A counterbalance cylinder swings between two lugs of a robot's column, on one pin at each side. Depths run inward from the lug's outer face.

- Lug: 28 thick, bore 45, with a flat spot face of 90 and four M6 threads on a 62 circle, at 45° to the axes.
- Cylinder: a bushed bore of 40 begins at 28.5 and ends at 68.
- The cylinder pulls with 28 kN, shared by both pins, and swings through about 35°.
- The pin goes in from outside after the cylinder is in place, and must not turn in the lug.
- Two per robot, 30 a year.

Each pin carries 14 kN on a short cantilever. The load acts about 19 mm from the lug, so bending at the lug's inner face is 14,000 x 19.25 / 6,260 mm³ = 43 MPa. Plain C45 bears that with a wide margin and needs no hardening for strength. Pressure in the bush is 14,000 / (40 x 37.5) = 9 MPa.

The shape follows its way in. A 40 mm journal, 38 long, passes first and stops 2 mm short of the bore's end. Behind it a 45 mm seat fills the lug with 0.02 mm of play. The step lets the journal pass the lug's bore freely.

A flange of 78 x 8 mm stops the pin and takes four M6 screws, which keep it from turning and from working out. All steps are round, so it is turned from bar, drilled in a jig and blackened.

CAD program (CadQuery, mm):

```python
"""Trunnion pin. z = 0 is the lug's outer face and z points outward, so depths into the lug are negative."""

import cadquery as cq

CLEAR = {3: 3.4, 4: 4.5, 5: 5.5, 6: 6.6, 8: 9, 10: 11, 12: 13.5, 16: 17.5, 20: 22, 24: 25}
SLIP = 0.02
EAR_T = 28
EAR_BORE = 45
TRUNNION_D = 40
FLANGE_D, FLANGE_T = 78, 8
SCREW_M, SCREW_COUNT, SCREW_PCD = 6, 4, 62
EDGE = 1

shank = (
    cq.Workplane("XY", origin=(0, 0, -EAR_T))
    .circle((TRUNNION_D - 0.05) / 2)
    .extrude(-38)
    .faces("<Z").edges().chamfer(EDGE)
)
collar = (
    cq.Workplane("XY")
    .circle((EAR_BORE - SLIP) / 2)
    .extrude(-EAR_T)
    .faces("<Z").edges().chamfer(EDGE)
)
flange = (
    cq.Workplane("XY")
    .circle(FLANGE_D / 2)
    .extrude(FLANGE_T)
    .edges("%CIRCLE").chamfer(EDGE)
)

result = (
    flange.union(collar)
    .union(shank)
    .faces(">Z").workplane(origin=(0, 0, FLANGE_T))
    .polarArray(SCREW_PCD / 2, 180 / SCREW_COUNT, 360, SCREW_COUNT)
    .hole(CLEAR[SCREW_M])
)
```
